A robotic mower of up to 12 kg is carried by a grip on its tail. Picking it up must also stop the blades.

Datum: the underside of the tub's shelf, at the tub's rear wall, on the middle line.

- The shelf is 4.4 mm thick, with two 9.2 mm holes 30 mm either side and 13 mm back.
- Two hooks on the wall, 54 mm either side and 14 mm wide, point down from 50 to 60 mm below the shelf. They leave a 3.6 mm slot to the wall. Their tops are 45 mm below the shelf.
- The grip rises 3 mm when pulled and returns by a spring 8 mm across: 13 mm long and 8 N at rest, 11 N lifted, 11 mm back on the middle line.
- It carries a 10 x 4 mm magnet 16 mm right and 7 mm back, its top 5 mm below the shelf at rest.
- The mower may hang from it, nose down: 118 N.
- It may reach 45 mm behind the wall.
- Outdoors; 30,000 a year.

The grip has to slide 3 mm and still carry 118 N, so guiding and carrying are separated. Two posts pass through the shelf's holes and end flush with its top at rest; washers screwed to them hold the grip up. Lifted, its flat top bears on the shelf.

When the mower hangs nose down, the pull is away from the wall. The front wall has a window for each hook, and the top of the 11.5 mm strip below it sits in the hook's slot. With 59 N per hook across a 15.2 mm window, the 3 mm strip sees 59 x 15.2 / 4 / 17 = 13 MPa, low for PP-GF30. The windows are tall enough to pass over the hooks 8 mm below the working place; the grip is then pushed up.

The box is moulded, open below, with about 33 mm inside from front to back for the fingers. Wells in its roof hold spring and magnet.

The part in build123d (millimetres):

```python
"""Handle, drawn at rest. The brief's datum lies at (0, 104, 178.6); +x points left, +y back and +z up."""

import functools
import math
from build123d import *

DRAFT = math.tan(math.radians(1))
PILOT = 3.3
BOSS = 8.6
TUB_RIM = 186
TUB_TAIL = 104
GROOVE_DEPTH = 3
HANDLE_LOW, HANDLE_SEAT, HANDLE_REAR, HANDLE_LIP, HANDLE_SCREWS = 114, 178.6, 142, (1.5, 4.5, 126), [(30, 117), (-30, 117)]  # the lip's reach, height and front end
HANDLE_TRAVEL, HANDLE_WALL = 3, 3  # it rises so far when the mower is lifted by it, and that stops the blades
HANDLE_HIGH = HANDLE_SEAT - HANDLE_TRAVEL
HANDLE_MAGNET, HANDLE_MAGNET_AT, HANDLE_SPRING_Y = (10, 4), (-16, 111, HANDLE_HIGH - 6), 115
HANDLE_SPRING = dict(wire=0.7, outer=8, coils=5, free=20, fitted=13)  # 8 N at rest, 11 N lifted
HOOK_X, HOOK_WIDTH, HOOK_Z = 54, 14, (119, 129, 134)  # two hooks on the tub take the handle's pull low down: tip, throat and top


def outline(corners, z=0.0, grow=0.0):
    """A closed outline at height z through corners (x, y) or (x, y, radius), grown all round by grow."""
    spots = [Vector(c[0], c[1], z) for c in corners]
    sense = math.copysign(1, sum(a.cross(b).Z for a, b in zip(spots, spots[1:] + spots[:1])))
    ends, arcs = [], []
    for k, here in enumerate(spots):
        come, go = (here - spots[k - 1]).normalized(), (spots[(k + 1) % len(spots)] - here).normalized()
        out = Vector(come.Y + go.Y, -come.X - go.X, 0) * (sense / (1 + come.dot(go)))
        here, turn = here + out * grow, math.atan2(come.cross(go).Z, come.dot(go))
        radius = max(corners[k][2] + grow * sense * math.copysign(1, turn), 0.3) if corners[k][2:] and corners[k][2] else 0
        reach = radius * math.tan(abs(turn) / 2)
        ends.append((here - come * reach, here + go * reach))
        arcs.append([Edge.make_tangent_arc(ends[-1][0], come, ends[-1][1])] if radius else [])
    edges = []
    for k, (_, leave) in enumerate(ends):
        arrive = ends[(k + 1) % len(ends)][0]
        edges += arcs[k] + ([Edge.make_line(leave, arrive)] if (arrive - leave).length > 1e-4 else [])
    return Wire(edges)


def oblong(width, length, radius=0.0, x=0.0, y=0.0):
    return [(x + i * width / 2, y + j * length / 2, radius) for i, j in ((-1, -1), (1, -1), (1, 1), (-1, 1))]


def both(half):
    """The corners of a symmetric outline, from those of its left half."""
    return half + [(-c[0], *c[1:]) for c in reversed(half) if c[0]]


def tiers(corners, *levels):
    """A loft of one outline through levels (z, grow): drafted walls, steps and chamfers."""
    return Solid.make_loft([outline(corners, z, grow) for z, grow in levels], ruled=True)


def slab(corners, z0, z1, grow=0.0):
    return Solid.extrude(Face(outline(corners, z0, grow)), (0, 0, z1 - z0))


def drafted(corners, root, tip, grow=0.0, draft=DRAFT):
    """An outline drawn from root to tip, narrowing by the draft."""
    return tiers(corners, (root, grow), (tip, grow - abs(tip - root) * draft))


def turned(profile, x=0.0, y=0.0, arc=360):
    """The outline (r, z) or (r, z, radius) revolved about the upright through x, y."""
    return Pos(x, y, 0) * Solid.revolve(Plane.XZ * Face(outline(profile)), arc, Axis.Z)


def peg(x, y, d, root, tip, draft=DRAFT):
    """A round boss or core pin, d across at its tip."""
    return turned([(0, root), (d / 2 + abs(tip - root) * draft, root), (d / 2, tip), (0, tip)], x, y)


def rod(d, z0, z1, x=0.0, y=0.0):
    return Solid.make_cylinder(d / 2, abs(z1 - z0), Plane((x, y, min(z0, z1))))


def pilot(x, y, d, mouth, floor):
    """A cored hole for a thread-forming screw, with its lead-in."""
    way = math.copysign(1, floor - mouth)
    return turned([(0, mouth - way), (d / 2 + 0.5, mouth - way), (d / 2 + 0.5, mouth), (d / 2 + 0.04, mouth + way * 0.6),
        (d / 2 + 0.04 - abs(floor - mouth) * DRAFT * 0.55, floor), (0, floor)], x, y)


FRONT = Plane.XZ  # outlines (x, z), drawn out along -y


def tail_y(z):
    """The outer face of the tub's rear wall."""
    return TUB_TAIL - (TUB_RIM - z) * DRAFT


def handle_plan(z):
    share = (z - HANDLE_LOW) / (HANDLE_HIGH - HANDLE_LOW)
    return both([(74 - 10 * share, tail_y(z) + 0.3, 3.5), (62 - 8 * share, HANDLE_REAR - 5 * share, 12)])


def handle_body(depth):
    return Solid.make_loft([outline(handle_plan(z), z, -depth) for z in (HANDLE_LOW - depth, HANDLE_HIGH - depth)], ruled=True)


def hook_windows(reach):
    """The handle passes over the hooks 8 under its place, and is then pushed up."""
    low, high = HOOK_Z[1] - HANDLE_TRAVEL - 0.5, HOOK_Z[2] + 9
    return [FRONT * slab(oblong(HOOK_WIDTH + 1.2, high - low, 1, side * HOOK_X, (low + high) / 2), -tail_y(high) - HANDLE_WALL - 0.8, -TUB_TAIL + reach) for side in (1, -1)]


@functools.cache
def make_handle():
    """The box under the tail, open below for the fingers. It slides on two posts in the tub's shelf and behind two hooks; lifted, its top bears on the shelf."""
    (reach, high, front), post_top, well = HANDLE_LIP, TUB_RIM - GROOVE_DEPTH, HANDLE_SEAT - HANDLE_SPRING["fitted"]
    (magnet_x, magnet_y, magnet_z), roof = HANDLE_MAGNET_AT, HANDLE_HIGH - 1
    with BuildPart() as handle:
        add(handle_body(0))
        add(drafted(handle_plan(HANDLE_HIGH - high), HANDLE_HIGH - high, HANDLE_HIGH, reach) & drafted(oblong(200, 60, 0, 0, front + 30), HANDLE_HIGH - high, HANDLE_HIGH))
        add(handle_body(HANDLE_WALL), mode=Mode.SUBTRACT)
        for x, y in HANDLE_SCREWS:
            add([peg(x, y, BOSS, roof, post_top), peg(x, y, BOSS, roof, post_top - 17)])
        add([peg(0, HANDLE_SPRING_Y, HANDLE_SPRING["outer"] + 4.6, roof, well - 2), peg(magnet_x, magnet_y, HANDLE_MAGNET[0] + 4, roof, magnet_z - 2) & handle_body(1)])
        add([pilot(x, y, PILOT, post_top, post_top - 15) for x, y in HANDLE_SCREWS] + hook_windows(5), mode=Mode.SUBTRACT)
        add([pilot(0, HANDLE_SPRING_Y, HANDLE_SPRING["outer"] + 0.6, HANDLE_HIGH, well), rod(HANDLE_MAGNET[0] - 0.1, magnet_z, HANDLE_HIGH, magnet_x, magnet_y),
            peg(magnet_x, magnet_y, HANDLE_MAGNET[0] - 0.12, HANDLE_HIGH + 1, magnet_z + 3, 0.15)], mode=Mode.SUBTRACT)
    return handle.part


result = make_handle()
```
